A robot's lift carriage hangs on one run of an endless toothed belt. This part holds the belt's toothed side; a flat clamp presses on its back.

Datum: the carriage plate's rear face, the belt's pitch line, and the middle height of the joint.
- Belt AT5, 12 mm wide, running upright from 5 to 17 mm behind the plate. Its land lies 0.6 mm inside the pitch line, its teeth are 1.2 mm deep and 3.6 wide at the root, and one tooth is centred 0.5 mm above middle height.
- The clamp's face is 0.88 mm outside the pitch line.
- The plate has two 4.5 mm holes, 6.3 mm inside the pitch line and 11 mm above and below the middle. M4 × 16 screws enter 10.5 mm past the plate.
- Column wall 24 mm behind the plate. Pulleys come within 24 mm above and 26 mm below the middle.
- Force along the belt up to 225 N, both ways. 300 a year.

The belt must not slip, so its teeth carry the load and the clamp only keeps them engaged.

The anchor is 30 mm high, which gives five full grooves and two that run out at the ends, clear of the pulleys at both ends of travel. At 225 N each full groove carries 45 N. On a tooth's root of 12 × 3.6 mm that is about 1 MPa of shear, and not little for the belt: makers rate an AT5 tooth at some 35 N per cm of width, 42 N here. But one run-out groove bears too, on its inner edge: the lower when the belt pulls up, the upper when it pulls down. So six teeth share the load at 37.5 N each, about a tenth under the rating. The teeth taper and the grooves are square, so a tooth bears on the groove's edge and not on its whole flank; I deburr these edges so that they don't cut the belt. The rating is for grooves that fit the flank, so the first joint must still be pulled with 225 N both ways and its teeth looked at. The grooves are 3.6 mm wide and 1.25 mm deep, so the belt's land rests on the face between them. That leaves 1.48 mm between anchor and clamp for a belt 1.5 mm thick there, a light squeeze.

It stands 18 mm out from the plate, 1 mm past the belt and 6 mm short of the wall. Its width of 9.7 mm leaves about 2.5 mm between the grooves' floor and the two M4 threads.

I mill it from 6061 flat bar, grooved side first. The threads are blind and come in from the plate's side.

The part in CadQuery (millimetres):

```python
"""Belt anchor. z = 0 is the plate's rear face, and the column's wall lies toward -z. y points up, with middle height at y = -10; the belt's pitch line is at x = 41.32."""

import math
import cadquery as cq

ARM_Z = 516
COARSE = (5, 0.9, 0.6, 1.25, [(0, 1.8), (1.2, 1.25)])  # trapezoid teeth that seat in the groove, AT5
DRIVE_TEETH = 18
AXLE = (27, 111.5)
IDLER = (27, 976.5)
ANCHOR_Y = 31
ANCHOR_Z = -10
ANCHOR_L = 30
ANCHOR_REACH = 18
ANCHOR_SCREWS = [(35, ANCHOR_Z + side * 11) for side in (1, -1)]
PITCH = {2: 0.4, 2.5: 0.45, 3: 0.5, 4: 0.7, 5: 0.8, 6: 1.0}


def tap(d, mouth, grip):
    """Blind threads for screws that enter by grip (negative: downward), with run-out and drill point."""
    way, core = math.copysign(1, grip), (d - PITCH[d]) / 2
    thread = mouth + grip + way * 1.6 * PITCH[d]
    floor = thread + way * 1.6 * PITCH[d]
    tip = floor + way * core * math.tan(math.radians(20))
    return (
        cq.Workplane("XZ")
        .polyline([(0, mouth), (d / 2, mouth), (d / 2, thread), (core, thread), (core, floor), (0, tip)])
        .close()
        .revolve(360, (0, 0), (0, 1))
    )


def pitch_r(teeth, belt):
    return teeth * belt[0] / (2 * math.pi)


BELT_RUN_Y = AXLE[0] + pitch_r(DRIVE_TEETH, COARSE)


def anchor_grooves():
    """Heights of the belt's teeth beside the anchor."""
    count = round((IDLER[1] - AXLE[1]) / COARSE[0])
    heights = [AXLE[1] + k * COARSE[0] - ARM_Z for k in range(count + 1)]
    return [z for z in heights if abs(z - ANCHOR_Z) < ANCHOR_L / 2 + COARSE[4][0][1]]


face = BELT_RUN_Y - COARSE[2]
grooves = (
    cq.Workplane("XY")
    .pushPoints([(face, z) for z in anchor_grooves()])
    .rect(2 * COARSE[3], 2 * COARSE[4][0][1])
    .extrude(-ANCHOR_REACH)
)
anchor = (
    cq.Workplane("XY")
    .center((ANCHOR_Y + face) / 2, ANCHOR_Z)
    .rect(face - ANCHOR_Y, ANCHOR_L)
    .extrude(-ANCHOR_REACH)
    .cut(grooves)
)
for x, y in ANCHOR_SCREWS:
    anchor = anchor.cut(tap(4, 0, -10.5).translate((x, y, 0)))

result = anchor
```
